An upright tail fin on a small aircraft needs a moving rear part for steering.

Datum: the point where the hinge line meets the body's surface, 34 mm from the body's axis.

- The hinge line leans 7.5° aft. The fin is 1.5 mm thick and ends 123 mm above the datum. Its rear edge is square and lies 0.4 mm ahead of the hinge line.
- A fabric hinge strip is stuck over one face of both parts.
- A control horn and its backing plate, each 15 mm wide, clamp the rudder 29 mm up the hinge line. Their two 2.2 mm screws stand 16 mm behind it, 9 mm apart along it.
- Area: at least 35 cm².
- Travel: 25° each way, clear of the body.
- Air speed: 20 m/s; hinge moment 0.017 N m.
- Outdoors, 0 to 35 °C. Yearly need: three.

About 1 N of air load on a surface this small asks for flatness and low mass more than strength. Phenolic laminate sheet of 1.5 mm gives both, matches the fin's thickness so that the hinge strip lies flat, and needs only milling.

The blade keeps a chord of about 33 mm from root to tip, with its trailing edge nearly parallel to the leaning hinge. That gives some 40 cm². It starts 1.5 mm above the body and ends level with the fin.

The strip makes one face the pivot, so the opposite front edge closes on the fin when the rudder swings that way. Left square, it would clear by about 0.1 mm at 25°. A 1 mm bevel on that face raises this to about 0.5 mm. The trailing edge is bevelled 0.45 mm on both faces, which leaves 0.6 mm. Two 2.4 mm holes pass the horn's screws into its backing.

The model, in build123d:

```python
"""Rudder, drawn lying flat: x runs up from the body's axis, y aft, z from the middle of the sheet toward the hinge strip's face.

The datum, where the hinge line meets the body's surface, is at x = 34, y = 65.
"""

from math import radians, sqrt, tan
from build123d import *

TAPPING_CLEAR = 2.4
BODY_R = 34
FIN_T, FIN_BEVEL = 1.5, 0.45  # fins, rudder and elevators come from one sheet
HINGE_BEVEL, HINGE_GAP = 1, 0.8
FIN_ROOT_Y, FIN_ROOT_END, SURFACE_ROOT = 843, 942, 35.5
FIN_SPAN = 157
FIN_TIP_END = 958
RUDDER_HINGE_Y = 908
RUDDER_LEAN = 7.5
HORN_MID = 16
HORN_SCREWS = [(-4.5, HORN_MID), (4.5, HORN_MID)]
RUDDER_HORN_UP = 29


def rudder_hinge(x):
    return RUDDER_HINGE_Y - FIN_ROOT_Y + (x - BODY_R) * tan(radians(RUDDER_LEAN))


def moving_corners(span, tip_end, hinge):
    """Root and tip at the hinge, then tip and root of the trailing edge."""
    return [(SURFACE_ROOT, hinge(SURFACE_ROOT) + HINGE_GAP / 2), (span, hinge(span) + HINGE_GAP / 2), (span, tip_end - FIN_ROOT_Y), (SURFACE_ROOT, FIN_ROOT_END - FIN_ROOT_Y)]


RUDDER = moving_corners(FIN_SPAN, FIN_TIP_END, rudder_hinge)
RUDDER_HORN = Pos(BODY_R, rudder_hinge(BODY_R), -FIN_T / 2) * Rot(0, 0, RUDDER_LEAN) * Pos(RUDDER_HORN_UP, 0, 0) * Rot(0, 180, 0)


def moving_bevels(corners):
    return [(*corners[:2], HINGE_BEVEL, (-1,)), (*corners[2:], FIN_BEVEL, (1, -1))]


def rudder_outline():
    with BuildSketch() as outline:
        Polygon(*RUDDER, align=None)
    return outline.face()


outline = rudder_outline()
thick = FIN_T
bevels = moving_bevels(RUDDER)
horn = RUDDER_HORN

with BuildPart() as plate:
    extrude(outline, thick / 2, both=True)
    for a, b, size, faces in bevels:
        a, b = Vector(a), Vector(b)
        with Locations(*[Plane((a + b) / 2 + Vector(0, 0, face * thick / 2), x_dir=b - a, z_dir=(0, 0, 1)).location * Rot(45, 0, 0) for face in faces]):
            Box((b - a).length + 10, size * sqrt(2), size * sqrt(2), mode=Mode.SUBTRACT)
    if horn:
        with Locations(horn), Locations(*HORN_SCREWS):
            Cylinder(TAPPING_CLEAR / 2, 4 * thick, mode=Mode.SUBTRACT)

result = plate.part
```
